This is the soft covering for one steel handle of a pair of small shears, the handle that carries the return spring. Measure from the pivot axis; y = 0 is the midplane between the shut handles.

The steel runs through (36, 7), (75, 13.7) and (112, 19.3), then turns in to (134, 2.5). It tapers from 7.3 x 5.8 mm to 3.5 x 3.8 mm. A leaf 1.2 mm thick and up to 5 mm wide is riveted to its inner side and leaves it 63 mm from the pivot. The leaf's tip, 19 mm from the pivot, stands 8 mm off the handle and moves 6 mm toward it at each squeeze. Cover the leaf against pinching, but let it move and keep its last 5 mm bare.

The opposite grip meets this one at y = 0, and that contact is the closing stop. A 3 mm rivet crosses the handle at (112, 19.3). Hands squeeze with up to 250 N. We need 10,000 a year, and the covering must not slip or turn.

To hold without slipping, the grip is TPE of about Shore 60 A, moulded over the primed handle and leaf so that it bonds to both. The wall is generally 1.5 mm.

Toward the mouth the section swells by about 5 mm on the inner side, which makes a hood over the free leaf. If the wedge behind the leaf were solid, the leaf couldn't move. A fin in the mould keeps it hollow. The fin has to draw out, so the hollow is open on the underside, and the hood hangs by one thin flank that folds as the leaf goes in. That flank needs a life test.

The mouth is cut 27.5 mm from the pivot, which leaves more than 5 mm of leaf bare, and its lip is rounded to 0.7 mm. The far end is rounded off at y = 0, where it meets the other grip. A 3.1 mm hole for the rivet is cored by pins in the mould.

CAD program (CadQuery, mm):

```python
"""Front grip. As moulded, over the free leaf."""

import cadquery as cq
from math import asin, copysign, cos, dist, radians, sin, tan

OPENING = 16                                    # from shut to released
HALF = 3                                        # thickness at the joint; the shank has twice that
SPINE_Y, SPINE_ANGLE = 5.8, 6.5                 # outer side of joint and shank
CROTCH, SHANK_ANGLE = (16, 0.6), 9.5            # inner side of the shank
BRIGHT_END, RUN_OUT_R = 35, 6                   # the machined sides run out under the grip
COLLAR_AT, COLLAR = (28.5, 5.8), 8.5            # the shank as forged
DRAFT, FORGED_R = 7, 1.5                        # section of the forged handle
PAST = 15                                       # how far blanks and cuts reach past the outline
GRIP = [(24, 5.1, 9.8, 8.8, 6.4), (36, 7, 10.3, 8.8, 2.7), (48, 9.1, 10.6, 8.8, 1.1), (62, 11.6, 10.8, 8.8, 1),
        (75, 13.7, 10.8, 8.8, 1.1), (89, 16.1, 10.5, 8.8, 0), (101, 18, 10, 8.8, 0), (112, 19.3, 9.3, 8.6, 0),
        (123.5, 17.6, 8.2, 8, 0), (131, 11.1, 7.2, 7.4, 0), (134.2, 2.5, 6.5, 6.8, 0)]
KEEPER_ROW = 7
GRIP_SECTION = [(0.5, 0, 0), (0.49, 0.23, 0), (0.42, 0.42, 0), (0.23, 0.49, 0), (0, 0.5, 0),
                (-0.23, 0.49, 0), (-0.42, 0.42, 0.1), (-0.49, 0.23, 0.87), (-0.5, 0, 1)]
GRIP_END = [(0, 1), (0.4, 0.96), (0.7, 0.86), (0.92, 0.68), (1, 0.5)]     # rounded end: shares of length and size
MOUTH, VINYL, LIP_R = 27.5, 1.5, 0.7            # VINYL is the wall of TPE
LEAF_T, LEAF_TIP_W = 1.2, 1.5
LEAF_W, LEAF_CORNER = 5, 0.5                    # it widens toward the root, for an even stress
LEAF_ROOT, LEAF_FREE = 64, 48                   # its root, and where it leaves the handle
LEAF_BENDS = [(150, 15), (35, -8)]              # radius and turn of bow and toe; the toe reaches the other shank
PRELOAD = 1                                     # the free bow turns so much further: enough for the friction of the joint
LEAF_LAND = 1.4                                 # straight after each bend
RECESS, RECESS_R = [(23, 0), (45.5, 1)], 3      # the handle falls away behind the bow
ROOF_Z, ROOF_SLOPE = 2.8, 15                    # of the room behind the leaf, under the hood's thin flank
STUD_AT, STUD_GRIP = LEAF_ROOT - 6, 7.1         # the spring rivet's place, and the handle's width there
STUD_D, STUD_HEAD, STUD_DOME = 2.1, 3.5, 1.2    # DIN 660 rivet 2 x 10, swollen to its hole
RIVET_D = 3
HOLE_PLAY = 0.1                                 # round the rivet


def slope(angle):
    return tan(radians(angle))


def across(point, way):
    """An upright plane across the handle, with x toward the outer side."""
    return cq.Plane(origin=cq.Vector(point), xDir=cq.Vector(-way.y, way.x, 0), normal=way)


def seated(part):
    """Moves a part from the origin to the inner side of the shank, with x along it."""
    return part.rotate((0, 0, 0), (0, 0, 1), SHANK_ANGLE).translate((CROTCH[0], CROTCH[1], 0))


# parameters of the centre line at the rows: the chords added up
KNOTS = [float(sum(dist(a[:2], b[:2]) for a, b in zip(GRIP[:n], GRIP[1:n + 1]))) for n in range(len(GRIP))]
CENTRE = cq.Edge.makeSpline([cq.Vector(*row[:2]) for row in GRIP], parameters=KNOTS)
STATIONS = [across(row[:2], CENTRE.tangentAt(knot, mode="parameter")) for row, knot in zip(GRIP, KNOTS)]
KEEPER = cq.Plane(origin=STATIONS[KEEPER_ROW].origin, xDir=STATIONS[KEEPER_ROW].zDir, normal=STATIONS[KEEPER_ROW].xDir)


def forged_section(width, height):
    lean = height / 2 * slope(DRAFT)
    outline = cq.Wire.makePolygon(
        [
            cq.Vector(width / 2, 0),
            cq.Vector(width / 2 - lean, height / 2),
            cq.Vector(lean - width / 2, height / 2),
            cq.Vector(-width / 2, 0),
            cq.Vector(lean - width / 2, -height / 2),
            cq.Vector(width / 2 - lean, -height / 2),
        ],
        close=True,
    )
    return outline.fillet2D(FORGED_R, [v for v in outline.Vertices() if abs(v.Y) > height / 4])


def grip_section(width, height, swelling):
    ring = GRIP_SECTION + [(u, -v, s) for u, v, s in GRIP_SECTION[-2:0:-1]]
    points = [cq.Vector(u * width - s * swelling, v * height) for u, v, s in ring]
    return cq.Wire.assembleEdges([cq.Edge.makeSpline(points, periodic=True)])


def bar(outlines, end_y):
    """Outlines swept along the handle, one at each of its last rows, and rounded off at end_y."""
    planes = STATIONS[-len(outlines):]
    last, way = planes[-1].origin, planes[-1].zDir
    reach = way * ((end_y - last.y) / way.y)
    path = cq.Wire.assembleEdges([CENTRE.trim(KNOTS[-len(outlines)], KNOTS[-1])])
    body = cq.Solid.sweep_multi([outline.moved(plane.location) for plane, outline in zip(planes, outlines)], path)
    end = cq.Solid.makeLoft([
        outlines[-1].scale(size).moved(across(last + reach * t, way * (1 - t) - cq.Vector(0, t)).location)
        for t, size in GRIP_END
    ])
    return cq.Workplane(obj=body).union(cq.Workplane(obj=end))


def handle():
    """The steel under the grip, as forged"""
    outlines = [forged_section(width - 2 * VINYL, height - 2 * VINYL) for _, _, width, height, _ in GRIP[1:]]
    collar = cq.Solid.makeLoft([
        forged_section(COLLAR, COLLAR).moved(across(COLLAR_AT, cq.Vector(1, 0, 0)).location),
        outlines[0].moved(STATIONS[1].location),
    ])
    return bar(outlines, VINYL).union(cq.Workplane(obj=collar))


def make_front_half():
    """The front half, from the end of its shank on."""
    collar = COLLAR_AT[0]
    shank = cq.Workplane(origin=(collar - 2 * HALF, 0, 0)).box(2 * HALF, PAST, 2 * HALF, centered=(False, False, True))

    # handle, into which the shank's four faces run out
    flanks = (
        cq.Workplane()
        .pushPoints([(collar, 0, 2 * HALF), (collar, 0, -2 * HALF)])
        .box(2 * PAST, 4 * PAST, 2 * HALF)
    )
    spine = (
        cq.Workplane(origin=(BRIGHT_END + RUN_OUT_R - 4 * PAST, 0, 0))
        .box(4 * PAST, 2 * PAST, 2 * PAST, centered=(False, False, True))
        .edges("|Z")
        .fillet(RUN_OUT_R)
        .rotate((0, 0, 0), (0, 0, 1), SPINE_ANGLE)
        .translate((0, SPINE_Y, 0))
    )
    # the flat runs on under the leaf
    seat = (
        cq.Workplane("XZ")
        .center((LEAF_ROOT + RUN_OUT_R) / 2, 0)
        .slot2D(LEAF_ROOT + RUN_OUT_R, 2 * RUN_OUT_R)
        .extrude(PAST)
    )
    lever = handle().union(shank).cut(flanks).cut(spine).cut(seated(seat))

    # recess behind the bow
    floor = (cq.Vector(*RECESS[1]) - cq.Vector(*RECESS[0])).normalized()
    recess = (
        cq.Workplane()
        .moveTo(*RECESS[0])
        .lineTo(*RECESS[1])
        .tangentArcPoint((RECESS_R * (floor.x + floor.y), RECESS_R * (floor.y - floor.x)))
        .close()
        .extrude(PAST, both=True)
    )
    # the handle is flush with the tail of the spring rivet
    tail = cq.Workplane("XZ", origin=(STUD_AT, STUD_GRIP, 0)).circle(STUD_HEAD / 2).extrude(-PAST)
    return lever.cut(seated(recess)).cut(seated(tail))


def leaf_line(depth):
    """Points along the free leaf from root to tip, so deep under the face that lies on the handle.

    They are the ends of its straights and, between these, the middle of each bend.
    """
    line = [(LEAF_ROOT, -depth), (LEAF_FREE, -depth)]
    heading = 180

    def ahead(start, length, angle):
        return start[0] + length * cos(radians(angle)), start[1] + length * sin(radians(angle))

    for (radius, sits), more in zip(LEAF_BENDS, (PRELOAD, 0)):
        turn = sits + more
        bend_r = radius * sits / turn + (LEAF_T / 2 - depth) * copysign(1, turn)
        start = line[-1]
        for part in (turn / 2, turn):
            line.append(ahead(start, 2 * bend_r * sin(radians(abs(part) / 2)), heading + part / 2))
        heading += turn
        line.append(ahead(line[-1], LEAF_LAND, heading))
    return line


def follow(sketch, line):
    """Draws two bends, each with the straight after it."""
    for middle, end, straight in (line[:3], line[3:]):
        sketch = sketch.threePointArc(middle, end).lineTo(*straight)
    return sketch


def leaf_outline(tip):
    """The corners of the leaf seen on its face, with its tip at that x."""
    side = [(tip, LEAF_TIP_W), (LEAF_FREE, LEAF_W), (LEAF_ROOT, LEAF_W)]
    return [(x, way * width / 2) for way in (-1, 1) for x, width in side[::-way]]


def make_leaf_spring():
    top, bottom = leaf_line(0), leaf_line(LEAF_T)
    profile = follow(cq.Workplane().moveTo(*top[0]).lineTo(*top[1]), top[2:])
    profile = follow(profile.lineTo(*bottom[-1]).lineTo(*bottom[-2]), bottom[-3::-1])
    blank = (
        cq.Workplane("XZ")
        .polyline(leaf_outline(top[-1][0]))
        .close()
        .extrude(PAST, both=True)
        .edges("|Y")
        .edges(">X")
        .fillet(LEAF_CORNER)
    )
    return profile.close().extrude(LEAF_W, both=True).intersect(blank)


def make_spring_rivet():
    """As set: its tail is peened flush into the countersink."""
    rim = STUD_DOME / 4
    crown = STUD_DOME - rim
    crown_r = ((STUD_HEAD / 2) ** 2 + crown**2) / (2 * crown)
    middle = asin(STUD_HEAD / 2 / crown_r) / 2
    end = LEAF_T + STUD_GRIP
    return (
        cq.Workplane(origin=(STUD_AT, -LEAF_T, 0))
        .moveTo(0, -STUD_DOME)
        .threePointArc((crown_r * sin(middle), crown_r * (1 - cos(middle)) - STUD_DOME), (STUD_HEAD / 2, -rim))
        .lineTo(STUD_HEAD / 2, 0)
        .lineTo(STUD_D / 2, 0)
        .lineTo(STUD_D / 2, end - (STUD_HEAD - STUD_D) / 2)
        .lineTo(STUD_HEAD / 2, end)
        .lineTo(0, end)
        .close()
        .revolve(360, (0, 0, 0), (0, 1, 0))
    )


def hollow():
    """The room into which the leaf gives way. A fin of the mould keeps it, so it is open on the underside"""
    bow = leaf_line(0)
    room = (
        follow(cq.Workplane().moveTo(*bow[1]), bow[2:])
        .lineTo(bow[-1][0], 0)
        .lineTo(*RECESS[0])
        .lineTo(*RECESS[1])
        .close()
        .extrude(PAST, both=True)
    )
    under_roof = (
        cq.Workplane("YZ")
        .transformed(rotate=(0, 0, ROOF_SLOPE), offset=(0, ROOF_Z, 0))
        .center(0, -PAST / 2)
        .rect(2 * PAST, PAST)
        .extrude(RECESS[-1][0])
    )
    return room.intersect(under_roof)


def sleeve():
    """The outside of a grip."""
    before_mouth = (
        cq.Workplane()
        .box(2 * PAST, 4 * PAST, 4 * PAST)
        .translate((MOUTH - PAST, 0, 0))
        .rotate((0, 0, 0), (0, 0, 1), -OPENING / 2)
    )
    keeper_hole = cq.Workplane(KEEPER).circle((RIVET_D + HOLE_PLAY) / 2).extrude(2 * PAST, both=True)
    return (
        bar([grip_section(width, height, swelling) for _, _, width, height, swelling in GRIP], 0)
        .cut(before_mouth)
        .faces("<X")
        .edges()
        .fillet(LIP_R)
        .cut(keeper_hole)
    )


grip = (
    sleeve()
    .cut(make_front_half())
    .cut(seated(hollow()))
    .cut(seated(make_leaf_spring()))
    .cut(seated(make_spring_rivet()))
)

result = grip
```
